A wire rope grip has a hollow post on which its cam turns. This pin closes the end of the post and carries the small latch that keeps the rope in.

Requirements, with heights from the post's end face:

1. Pass through the post's 12 mm hole and hold at the back of the frame, 44.3 mm below the datum.
2. Clamp a hardened washer, 12.7 mm bore and 2.1 mm thick, on the datum face.
3. Above that washer, carry a wave washer (18.5 mm bore, pressed to 1 mm, 120 N) and a latch (18 mm bore, 3 mm thick) that turns freely by hand.
4. Never come loose in use; it need not come apart.
5. The post takes the cam's load. The pin sees only the washer's spring force, the cam's end thrust and knocks on the latch.
6. Outdoor use. 6,000 a year, fitted by one person at a bench.

Since it never has to come apart and carries little, I make it a shoulder rivet: no thread, no nut, nothing to shake loose. The steel is C10C, soft enough to upset cold.

The shoulder does two jobs. Its face clamps the hardened washer on the post, and its length of 4 mm sets the room for the latch and the pressed wave washer, so the spring force does not depend on how hard the fitter rivets. It is 17.75 mm across, 0.25 mm under the latch's bore. The 22 mm head covers that bore by 2 mm all round.

The tail is 11.8 mm thick and 52.4 mm long. Made 12 mm thick it would have no clearance in the post's 12 mm hole and, once plated, would not go in. From the shoulder to the back of the frame is 46.4 mm, so 6 mm stands out there, to be upset to a head 16 mm across and 3 mm high. Of this, 5.3 mm makes the head and the rest swells into the hole. The model shows the pin as turned, before riveting. At this volume the pin is turned from bar, with no heading tools to pay for. It is zinc plated before fitting, and the upset end is touched up with zinc paint.

The model, in CadQuery:

```python
"""Main pin."""

import cadquery as cq

MAIN_HEAD_D = 22
MAIN_HEAD_H = 9
HEAD_CHAMFER = 0.8
LATCH_BORE, MAIN_TAIL = 18, 11.8  # the tail goes through the post's 12 mm hole
UPSET = 6  # stands out behind the frame, to be riveted to a head 16 across and 3 high
PLAY = 0.25
END_PLAY = 0.3
LEAD_IN = 0.3
THRUST_T = 2.1
WASHER_H = 1
BODY_SEAT = 8
RIB_TOP = 17
CAM_T = 19
LATCH_T = 3
TRUNNION_TOP = BODY_SEAT + CAM_T + END_PLAY
SHOULDER_Z = TRUNNION_TOP + THRUST_T


def shoulder_rivet(head_d, head_h, journal_d, journal_l, tail_d, tail_l):
    """Origin on the shoulder, the head up; drawn as turned, its tail still straight."""
    journal = cq.Workplane("XY").circle(journal_d / 2).extrude(journal_l).edges("<Z").chamfer(LEAD_IN)
    tail = cq.Workplane("XY").circle(tail_d / 2).extrude(-tail_l)
    head = (
        cq.Workplane("XY", origin=(0, 0, journal_l))
        .circle(head_d / 2)
        .extrude(head_h)
        .edges(">Z")
        .chamfer(HEAD_CHAMFER)
    )
    return journal.union(tail).union(head)


MAIN_PIN = MAIN_HEAD_D, MAIN_HEAD_H, LATCH_BORE - PLAY, WASHER_H + LATCH_T, MAIN_TAIL, SHOULDER_Z + RIB_TOP + UPSET

result = shoulder_rivet(*MAIN_PIN)
```
